At each end of a belt conveyor's shaft, a flange bearing has to be held on the outside of a 4 mm steel side plate. The bearing is 95 mm square and 14 mm thick, with four M10 screws at ±35 mm from the shaft axis both ways. The belt runs 4 mm behind the side plate, so nothing can be reached or stand out there. The shaft has a 30 mm collar and is slid in from the conveyor's end, 60 mm from its axis; the side plate's top edge is at least 54 mm above the axis. At peak drive torque, belt pull puts about 0.8 kN on each bearing. The hall is wiped down wet, and 528 are needed a year.

The screws need threads, because nuts behind the side plate would meet the belt, and 4 mm of sheet holds under three turns of M10. I therefore weld a thick plate on the outside and tap it.

It is 304, laser-cut, then drilled and tapped. At 12 mm it gives eight turns. A 25 mm screw through the 14 mm bearing flange enters 11 mm and stays inside the plate.

The outline is the bearing's own 95 mm square with 8 mm corners, so it fits under the side's top edge and stops 12.5 mm short of the conveyor's end. A 32 mm slot runs from one edge to the centre and ends in a half round. It passes the 30 mm collar with 1 mm at each side, so the shaft goes in complete with its sprockets. The slot leaves all four threads untouched, and their screws carry the 0.8 kN by clamping the bearing flat.

The model, in CadQuery:

```python
"""Nut plate."""

import cadquery as cq

SHAFT = dict(collar=30)
FLANGE_BEARING = dict(square=95, bolts=35, screw=10, nut_plate=12)  # UCF205


def corners(x, y):
    return [(-x, -y), (x, -y), (x, y), (-x, y)]


BEARING_BOLTS = corners(FLANGE_BEARING["bolts"], FLANGE_BEARING["bolts"])


def make_nut_plate():
    """Welded on a side plate, it carries a flange bearing and takes its screws, since the belt leaves no room for nuts."""
    b = FLANGE_BEARING
    slot = SHAFT["collar"] + 2
    return (
        cq.Workplane("XY")
        .box(b["square"], b["square"], b["nut_plate"], centered=(True, True, False))
        .edges("|Z")
        .fillet(8)
        .faces(">Z")
        .workplane(origin=(0, 0, b["nut_plate"]))
        .pushPoints([(-b["square"] / 2, 0)])
        .slot2D(b["square"] + slot, slot)
        .cutThruAll()
        .pushPoints(BEARING_BOLTS)
        .hole(b["screw"])
    )


result = make_nut_plate()
```
